- One of two opposed pistons in a gripper's cylinder; moves 12.5 mm outward to open its jaw.
- Datum: middle of the cylinder, jaws shut, x outward.
- Bore: 12 mm and polished to x = 19.5, then 13 mm to x = 37.6.
- End cap: fixed 10 mm lip seal at x = 39.8 and 10 mm guide ring at x = 42.8; bumper face at x = 57.1; floor at x = 58.1.
- Drive pin: 3.98 mm, from one side at x = 22.7, its tip 2.45 mm from the axis.
- Closing spring: 7.8 mm outside, needs 32 mm of length when shut, against the cap's floor, and then pushes with 11 N.
- Carries a 9 x 12 x 2.1 lip seal, a 12 x 10.4 x 2 split guide ring, a 5 x 10 magnet, and a 5 x 2 pad that meets the other piston's at x = 0.
- 7 bar on either end; 2,000 a year, fitted by hand.

Hand fitting is quickest if the piston needs no set angle, so it is round all over. The drive pin runs in a 4.1 mm groove cut right round it. Head, plunger and grooves are then turned in one chucking, from 7075, and hard anodised.

The head is 11.7 mm and leaves the seal and guide ring to touch the bore. The plunger is turned to 9.96 mm, since the coating builds it up to just under 10. At 44 mm long, its full diameter still fills the cap's guide ring when shut, and its end meets the bumper when open.

The groove leaves a 4.5 mm neck. At the open stop the head pushes through it with 79 N at 7 bar, or 5 MPa. As the piston starts to open, the pin pushes back with 68 N, the 79 N less 11 N of spring, on one side only, and bends the neck at about 68 x 4 x 22 / 37 / 8.9 = 18 MPa. The spring's pocket, 8.2 mm wide and 18.6 mm deep, gives it the 32 mm it needs and stops 1.25 mm short of the groove. The magnet's seat is in the inner end, and lets the pad stand 0.6 mm proud.

CAD program (CadQuery, mm):

```python
"""Piston. Its inner face is on z = 0, which is x = 0.6 with the jaws shut, and z runs outward."""

from math import radians, tan
import cadquery as cq

LEAD_IN = 0.3  # breaks the edges of the head, the drive pin's groove and the magnet's seat
BORE = 12
EDGE = 0.2
DRIVE_X = 22.7
DRIVE_D = 4
LIP_SECTION = 1.5
LIP_GROOVE_W = 2.4
BAND_T = 0.8
BAND_W = 2
BAND_ROOM = 0.05  # on the diameter of each band's groove, for the anodising and the running play
PISTON_X, PISTON_L, PISTON_D = 0.6, 44, 11.7
SEAL_AT, SEAL_ROOT, BAND_AT, BAND_ROOT = 2.3, BORE - 2 * LIP_SECTION, 5.3, BORE - 2 * BAND_T
GROOVE_AT, GROOVE_W, GROOVE_ROOT = DRIVE_X - PISTON_X, DRIVE_D + 0.1, 4.5
PLUNGER, PLUNGER_LEAD_IN = 10, 0.8
PLUNGER_TURNED = PLUNGER - 0.04  # hard anodising builds it up to f8; polished to Ra 0.3
MAGNET_D, MAGNET_L, GLUE_GAP = 5, 10, 0.1
PAD_T = 2  # the two pads meet when the jaws are shut
MAGNET_SEAT = MAGNET_L + PAD_T - PISTON_X
POCKET_D, POCKET_DEPTH = 8.2, 18.6


def piston_steps():
    """The piston's outside from its inner face, as (diameter, z)."""
    taper = 2 * PLUNGER_LEAD_IN * tan(radians(20))
    return [(PISTON_D - 2 * LEAD_IN, 0), (PISTON_D, LEAD_IN), (PISTON_D, GROOVE_AT), (PLUNGER_TURNED, GROOVE_AT),
            (PLUNGER_TURNED, PISTON_L - PLUNGER_LEAD_IN), (PLUNGER_TURNED - taper, PISTON_L)]


def turned(steps):
    """The half section of a turned piece."""
    return cq.Workplane("XZ").polyline([(0, 0), *[(d / 2, z) for d, z in steps], (0, steps[-1][1])]).close()


PISTON_GROOVES = [(SEAL_AT, LIP_GROOVE_W, SEAL_ROOT), (BAND_AT, BAND_W, BAND_ROOT - BAND_ROOM), (GROOVE_AT, GROOVE_W, GROOVE_ROOT)]

piston = turned(piston_steps()).revolve(360, (0, 0, 0), (0, 1, 0))
for z, width, root in PISTON_GROOVES:
    groove = (
        cq.Workplane("XZ")
        .moveTo(root / 2 + BORE / 2, z)
        .rect(BORE, width)
        .revolve(360, (0, 0, 0), (0, 1, 0))
        if False
        else cq.Workplane("XY", origin=(0, 0, z - width / 2)).circle(root / 2 + BORE).circle(root / 2).extrude(width)
    )
    piston = piston.cut(groove)

flanks = piston.edges("%CIRCLE").filter(lambda e: abs(e.Center().z - GROOVE_AT) < GROOVE_W)
piston = flanks.sort(lambda e: e.radius())[-2:].chamfer(LEAD_IN)

piston = (
    piston
    .faces(">Z").workplane(origin=(0, 0, PISTON_L))
    .cskHole(POCKET_D, POCKET_D + EDGE, 90, POCKET_DEPTH)
    .faces("<Z").workplane(origin=(0, 0, 0))
    .cskHole(MAGNET_D + GLUE_GAP, MAGNET_D + 2 * LEAD_IN, 90, MAGNET_SEAT)
)

result = piston
```
